Please design the mouth ring of a 60 litre steam chamber. Heights are measured down from its top plane, on the chamber's axis.

- Lid: a silicone ring seals on the top plane between radii 196 and 202.5 mm. A centring spigot of 384.4 mm diameter enters 7 mm.
- Basket: 364 mm across, lifted out through the mouth.
- Chamber wall: 386 mm bore, 3 mm thick, its upper edge at 56 mm.
- Closure plate: 20 mm thick with a 398.4 mm hole, its top face at 20 mm. It holds the lid down, so steam makes it pull upward on the ring with 41 kN at the water test.
- Deck: a soft seal fits round a 410 mm diameter, from 5 to 20 mm down.

Inside is saturated steam at up to 134 °C and 0.22 MPa, tested at 0.33 MPa. The top is bare, gets wiped, and is knocked by baskets. Yearly need: 600.

The ring has to seal, centre the lid and pass the closure force into a thin chamber wall. I turn it from a 304 stainless ring, because steam touches it and the seal needs a true, smooth face. The top is polished and flat from radius 193.5 to 204 mm, which covers the whole seal track.

The bore is 386 mm, flush with the chamber, so the basket meets no ledge. It leaves 0.8 mm round the lid's spigot, and a 0.5 mm chamfer leads the spigot in.

Outside, a 398 mm neck passes through the closure plate, and a 410 mm flange, 20 mm high, sits on top of it. The plate pulls up against this 6 mm shoulder, so the weld doesn't carry the load alone. Evenly spread, 41 kN on 7,365 mm² is 5.6 MPa.

Below the plate the neck tapers over 9 mm from 6 mm thick to 3 mm, to match the chamber wall. That butt weld lies 16 mm below the plate, where it can be reached.

The part in CadQuery (millimetres):

```python
"""Rim. Z = 0 is its lower edge, at the chamber wall, and Z points up; the top plane is at Z = 56."""

import cadquery as cq

DECK = 735
BORE = 386
WALL = 3
R = BORE / 2
RIM_TOP, RIM_R, RIM_NECK, RIM_H = DECK + 6, 205, 199, 56
HEADER_TOP = DECK - 14
RIM = [(R, 0), (R + WALL, 0), (RIM_NECK, 9), (RIM_NECK, RIM_H - RIM_TOP + HEADER_TOP), (RIM_R, RIM_H - RIM_TOP + HEADER_TOP), (RIM_R, RIM_H - 1), (RIM_R - 1, RIM_H), (R + 0.5, RIM_H), (R, RIM_H - 0.5)]

rim = cq.Workplane("XZ").polyline(RIM).close().revolve(360, (0, 0, 0), (0, 1, 0))

result = rim
```
